- Cross wall in the welded chassis of a mobile robot. Two close the battery bay; the front one also holds one end of the front axle's pivot pin. One design serves both places.
- Heights are from the floor, widths from the vehicle's centre line.
- Below: a 5 mm floor plate, top face at 35, with slots 30.4 x 6.4 mm at 80 either side.
- Sides: rails with inner faces at 172. Above: the top frame, an 8 mm plate, underside at 302.
- Pivot pin: 20 mm, on the centre line at 170, in line with a second wall 147 mm away.
- Cables up to 12 mm thick, with their plugs, cross within 150 either side, between 218 and 281.
- Loads: the pin lifts the wall with 2.9 kN (half of 3 kN axle load plus 2.7 kN spring preload). The deck presses on the top edge with up to 2 kN, spread along it.
- Indoors, with splashes. 600 a year.

The wall is flat and gets welded on four sides, so I cut it by laser from 6 mm S235. Two 30 mm tabs drop into the floor plate's slots and place it without a fixture.

The pin hole has to line up with another wall, and welding moves both. It is therefore bored and reamed to 20 mm in line after welding. Cut at 20 mm, the hole would leave the reamer nothing to cut, so the laser cuts it at 18 mm, which leaves 1 mm all round. The second wall needs the same 18 mm hole, and I ask its designer for it. At the rear of the bay no pin comes, and the hole stays at 18 mm. On 20 x 6 mm the pin presses with 2,900 / 120 = 24 MPa, so the plate needs no boss.

For the cables I open a window 316 x 76 mm, from 210 to 286 high. It leaves strips of 14 mm at the sides and 16 mm above. With the top frame welded on, the upper one is 24 mm deep, and the deck's 2 kN bends it with 2,000 x 316 / 12 / (6 x 24² / 6) = 91 MPa.

Two lower windows of 100 x 110 mm take out about 1 kg. Between them stays an 80 mm wide web, which leads the pin's force to the floor plate. All windows have 12 mm corner radii.

The model, in CadQuery:

```python
"""Bay wall, drawn lying flat: x runs across from the vehicle's centre line, y is the height above the floor."""

import cadquery as cq

CLEARANCE = 30
DECK_Z = 320
MAT = 2
PLATE = 5
WEB = 6
DECK = 8
FRAME = 8
FLOOR_Z = CLEARANCE + PLATE
FRAME_TOP = DECK_Z - MAT - DECK
FRAME_Z = FRAME_TOP - FRAME
RAIL_Y = 172
TAB = 30
WALL_TABS = (-80, 80)
PIVOT_Z = 170
PIVOT_D = 20  # finished, bored and reamed in line after welding
REAM = 1  # left all round for that


def pair(dx, dy, at=(0, 0)):
    return [(at[0] + i * dx / 2, at[1] + i * dy / 2) for i in (-1, 1)]


def window(points, size, r=12):
    return cq.Workplane("XY").pushPoints(points).rect(*size).extrude(WEB).edges("|Z").fillet(r)


def holes(points, d):
    return cq.Workplane("XY").pushPoints(points).circle(d / 2).extrude(WEB)


def tabs(places):
    return (
        cq.Workplane("XY")
        .pushPoints([(x, FLOOR_Z) for x in places])
        .rect(TAB, 2 * PLATE - 2)
        .extrude(WEB)
    )


wall = (
    cq.Workplane("XY")
    .box(2 * RAIL_Y, FRAME_Z - FLOOR_Z, WEB, centered=(True, False, False))
    .translate((0, FLOOR_Z, 0))
    .union(tabs(WALL_TABS))
    .cut(window(pair(180, 0, (0, 120)), (100, 110)))
    .cut(window([(0, 248)], (316, 76)))
    .cut(holes([(0, PIVOT_Z)], PIVOT_D - 2 * REAM))
)

result = wall
```
